Inside a pulsation dampener, the free end of a PTFE bellows must move straight and stop before its folds are overloaded. This piece guides it. Datum: the inner face of the bellows' end at rest, upward positive.

- Fixed to that end, which has an M8 thread 12.5 mm deep.
- Runs in a fixed PP guide with a 14 mm bore, open from +6 mm and closed by a floor at +54 mm. The guide's lower face, 25 mm across, also stands at +6 mm.
- The bellows' end moves 6 mm each way and must be stopped at +6 mm.
- If the air charge is lost, 4.1 bar of liquid drives it against that stop with 2.0 kN.
- Compressed air around it, no lubricant. Up to 100 °C, at half the pressure.
- 500 needed yearly.

The length sets the upper stop. A 48 mm stem meets the guide's floor, 54 mm up, after exactly 6 mm. At the lowest position 36 mm of it are still inside the guide, more than twice its diameter, so the bellows cannot tilt far.

The diameter is 13.8 mm, which gives 0.2 mm of play in the 14 mm bore. The top edge is chamfered to 11.8 mm, so it enters easily. PVDF runs dry against PP.

The bellows' end meets the guide's lower face as the tip meets the floor. Alone, the stem would press 2.0 kN into the PTFE over 99 mm², or 20 MPa. PTFE yields at that, until the guide's face takes its share.

An M8 stud, 10 mm long, holds the stem in the bellows. The shoulder above it passes the stem's share of the load, so the thread does not carry it. A relief behind the thread lets the shoulder seat. All of it is turned from bar.

The model, in OpenSCAD:

```openscad
// Stem.

$fn = 96;

M8 = [8, 1.25];
RELIEF = 1.6;  // pitches
RUN = 0.1;
STEM_D = 14;
STEM_L = 48;
STEM_STUD = 10;

// A round piece about Z from the corners [diameter, z] of its section.
module turned(corners) {
    rotate_extrude()
        polygon([for (c = corners) [c[0] / 2, c[1]]]);
}

// Corners of an outside thread, z rising: a lead-in chamfer, and a relief at the shoulder.
function stud(thread, tip, shoulder) =
    let (
        d = thread[0],
        pitch = thread[1],
        root = d - 1.4 * pitch,
        relief = shoulder - RELIEF * pitch
    )
    [[root, tip], [d, tip + 0.4 * pitch], [d, relief], [root, relief], [root, shoulder]];

d = STEM_D - 2 * RUN;

turned(concat(
    [[0, -STEM_STUD]],
    stud(M8, -STEM_STUD, 0),
    [[d, 0], [d, STEM_L - 1], [d - 2, STEM_L], [0, STEM_L]]
));
```
